The first gear of a small toy's drive sits on the motor's shaft and turns a crown gear at a right angle to it.

Distances run along the shaft from the motor's front face.

- Shaft: 2 mm, knurled, ends at 9.5 mm; the motor's boss takes the first 1.6 mm.
- Crown gear: 30 face teeth, module 0.5, between 4.9 and 6.2 mm. Its axis crosses the shaft's line at 13.5 mm, and a gear 6.3 mm across stands on that axis.
- Ratio: 3 to 1, pressure angle 20°.
- Speed 5,400 rpm; torque 1.3 mN m at most, when stalled.
- It must stay on the shaft without glue, run quietly and need only grease.
- 100,000 a year.

Three to one against 30 teeth means 10 teeth. At that count plain involute teeth would be undercut, so they are shifted outward by 0.3 of the module. The tooth load is tiny, 1.3 / 2.5 = 0.5 N, which leaves noise and wear to choose the material: acetal, moulded in one piece.

The bore is 1.95 mm for the 2 mm knurled shaft, and the press fit carries the torque. Between bore and tooth root about 1 mm of wall remains to take the hoop stress. One end of the bore has a 0.3 mm lead-in, so the pinion starts straight.

At 4.6 mm it is much longer than the 1.3 mm of mesh. The extra length gives the press fit its grip and makes the position along the shaft uncritical. Set 3.4 mm from the motor's face, it ends at 8.0 mm and stays clear of the gear on the crown's axis.

CAD program (FreeCAD, mm):

```python
"""Pinion. Its z runs along the shaft, away from the motor; z = 0 is the end with the lead-in, 3.4 mm from the motor's front face."""

import math
import FreeCAD as App
import Part
from FreeCAD import Vector

MODULE, PRESSURE, SHIFT, BACKLASH = 0.5, 20, 0.3, 0.05
PINION_TEETH = 10
PIN_PRESS = 1.95
LEAD = 0.3
PINION_L = 4.6


def tan(degrees):
    return math.tan(math.radians(degrees))


def teeth(count, shift):
    """Involute teeth; the middle of the first lies on +x."""
    pitch = MODULE * count / 2
    base = pitch * math.cos(math.radians(PRESSURE))
    root, tip = pitch + MODULE * (shift - 1.25), pitch + MODULE * (shift + 1)
    thick = MODULE * (math.pi / 2 + 2 * shift * tan(PRESSURE)) - BACKLASH

    def involute(r):
        a = math.acos(min(base / r, 1))
        return math.tan(a) - a

    def half(r):
        return thick / (2 * pitch) + involute(pitch) - involute(r)

    def spot(r, s, k):
        a = 2 * math.pi * k / count + s * half(r)
        return Vector(r * math.cos(a), r * math.sin(a), 0)

    def flank(s, k):
        curve = Part.BSplineCurve()
        curve.interpolate([spot(r, s, k) for r in radii])
        return curve.toShape()

    start = max(base, root)
    radii = [start + (tip - start) * i / 4 for i in range(5)]
    edges = []
    for k in range(count):
        edges.append(flank(-1, k))
        edges.append(Part.makeLine(spot(tip, -1, k), spot(tip, 1, k)))
        edges.append(flank(1, k))
        gap = [spot(start, 1, k), spot(start, -1, k + 1)]
        if start - root > 0.1:
            gap[1:1] = [spot(root, 1, k), spot(root, -1, k + 1)]
        edges += Part.makePolygon(gap).Edges
    return Part.Face(Part.Wire(edges))


def hub(d, z0, z1, draft=0.0):
    """A hub or bore on the axis: d across at z0, and wider by the draft toward z1."""
    height = abs(z1 - z0)
    foot, way = Vector(0, 0, z0), Vector(0, 0, z1 - z0)
    if draft:
        return Part.makeCone(d / 2, d / 2 + height * tan(draft), height, foot, way)
    return Part.makeCylinder(d / 2, height, foot, way)


def lead_in(d, z, way):
    return hub(d, z + way * LEAD, z, 40)


def make_pinion():
    part = teeth(PINION_TEETH, SHIFT).extrude(Vector(0, 0, PINION_L))
    part = part.cut(hub(PIN_PRESS, 0, PINION_L))
    return part.cut(lead_in(PIN_PRESS, 0, 1))


result = make_pinion()
Part.show(result)
```
